- Floor and side walls of a small four-wheel robot base, holding four gearmotors in line.
- Datum: centre of the floor's underside; x along, y across, z up.
- Wheel axes: x ±50, z 15. Gearmotors seat against the walls' inner faces at y ±49.
- Each gearmotor has a boss of 9 mm diameter, 3 long, and a shaft reaching 14.5 past its seat. M2.5 bolts at z 15, x ±15.8 and ±64.8.
- Opposed gearmotors leave 3.4 mm between their ends, so the second of a pair cannot move in sideways.
- Four posts 25 long, threaded M3, stand on the floor at (-59, ±21.5) and (0, ±43) and carry a deck. The deck must seat on the posts.
- Tyres turn beyond y ±54.5; bolt heads are 2.1 high.
- Owners add boards on M2.5 screws, and can fix a servo's cross horn to either wall at x 0, z 15.
- Load: up to 22 N a wheel, 14.5 outside the seat, plus knocks.
- Dry indoor use; 3,000 a year.

All four axles should be located by one piece, so floor and walls are a single 2 mm sheet of 5052-H32, laser cut and folded twice at a 2 mm inside radius. This alloy folds at that radius without cracking.

The second shaft of a pair cannot enter a closed hole with 3.4 mm of free travel. Each axle therefore gets a notch 9.6 mm wide, open at the top, and the 9 mm boss drops down it. The two bolts sit on either side of the notch, so the bolted gearbox bridges the cut. Their holes are 3.1 mm, to take up scatter between cut sheet and moulded gearbox.

The outside is 138 × 102 mm, which leaves 2.6 mm of metal beyond the end bolts. The walls are 26.7 mm high and stop 0.3 mm below the posts' tops at 27 mm, so the deck seats on the posts. Thirty-two slots, 3 mm wide, take M2.5 screws and stop short of the bends.

The servo horn's pattern in each wall is turned by 45°, which leaves 3.2 mm between slots and bend. Unturned, its lowest slot would end 0.5 mm above the bend, and folding would pull that slot out of shape.

The model, in CadQuery:

```python
"""Channel."""

import cadquery as cq

WHEELBASE = 100
TYRE_D = 78
AXLE_Z = TYRE_D / 2
FRAME_L = 138  # the rear end mirrors the front, but for the front posts' holes
FRAME_W = 102
SHEET = 2
BEND_R = 2
CORNER_R = 1
FLOOR_Z = 24  # ground clearance
STANDOFF_L = 25
WALL_GAP = 0.3  # the deck seats on the standoffs even where a wall is folded high
WALL_H = SHEET + STANDOFF_L - WALL_GAP
FRAME_HOLE, WALL_HOLE = 3.4, 3.1  # for M3 and M2.5, wide enough for the scatter of cut sheet and the swell of nylon
FRONT_POSTS = [(-59, side * 21.5) for side in (-1, 1)]
REAR_POSTS = [(0, side * 43) for side in (-1, 1)]
POSTS = FRONT_POSTS + REAR_POSTS
SLOT_W = 3
BANK_L = 12.6
BANK_X = (-28, -12, 12, 28)
BANK_Y = 16.5  # first row
BANK_PITCH = 6.6
FLOOR_ROWS = 4  # on each side of the middle, short of the bends
HORN_D = 7.8  # pattern for a servo's cross horn, in each wall
HORN_SLOT = (5, 2.8)
HORN_SLOT_R = 8
HORN_TURN = 45  # keeps the slots 3.2 clear of the bend
AXLE_NOTCH = 9.6  # open to the top, so that each gearmotor drops in past the one opposite
NOSE_BOLT_X = -14.8
TAIL_BOLT_X = 34.2


def bank_places(rows):
    return [(x, side * (BANK_Y + row * BANK_PITCH)) for x in BANK_X for side in (-1, 1) for row in range(rows)]


foot, axle = BEND_R + SHEET, AXLE_Z - FLOOR_Z

inside = (
    cq.Workplane("XY", origin=(0, 0, SHEET))
    .box(FRAME_L, FRAME_W - 2 * SHEET, WALL_H, centered=(True, True, False))
    .edges("|X and <Z")
    .fillet(BEND_R)
)
notches = (
    cq.Workplane("XZ", origin=(0, 0, axle))
    .pushPoints([(end * WHEELBASE / 2, WALL_H / 2) for end in (-1, 1)])
    .slot2D(WALL_H + AXLE_NOTCH, AXLE_NOTCH, 90)
    .extrude(FRAME_W, both=True)
)
wall_holes = (
    cq.Workplane("XZ", origin=(0, 0, axle))
    .circle(HORN_D / 2)
    .polarArray(HORN_SLOT_R, HORN_TURN, 360, 4)
    .slot2D(*HORN_SLOT)
    .pushPoints([(end * (WHEELBASE / 2 - x), 0) for end in (-1, 1) for x in (NOSE_BOLT_X, TAIL_BOLT_X)])
    .circle(WALL_HOLE / 2)
    .extrude(FRAME_W, both=True)
)
floor_holes = (
    cq.Workplane("XY")
    .pushPoints(bank_places(FLOOR_ROWS))
    .slot2D(BANK_L, SLOT_W)
    .pushPoints(POSTS)
    .circle(FRAME_HOLE / 2)
    .extrude(SHEET)
)

channel = (
    cq.Workplane("XY")
    .box(FRAME_L, FRAME_W, WALL_H, centered=(True, True, False))
    .edges("|X and <Z")
    .fillet(foot)
    .cut(inside)
    .cut(notches)
    .edges("|Y and >Z")
    .fillet(CORNER_R)
    .cut(wall_holes)
    .cut(floor_holes)
)

result = channel
```
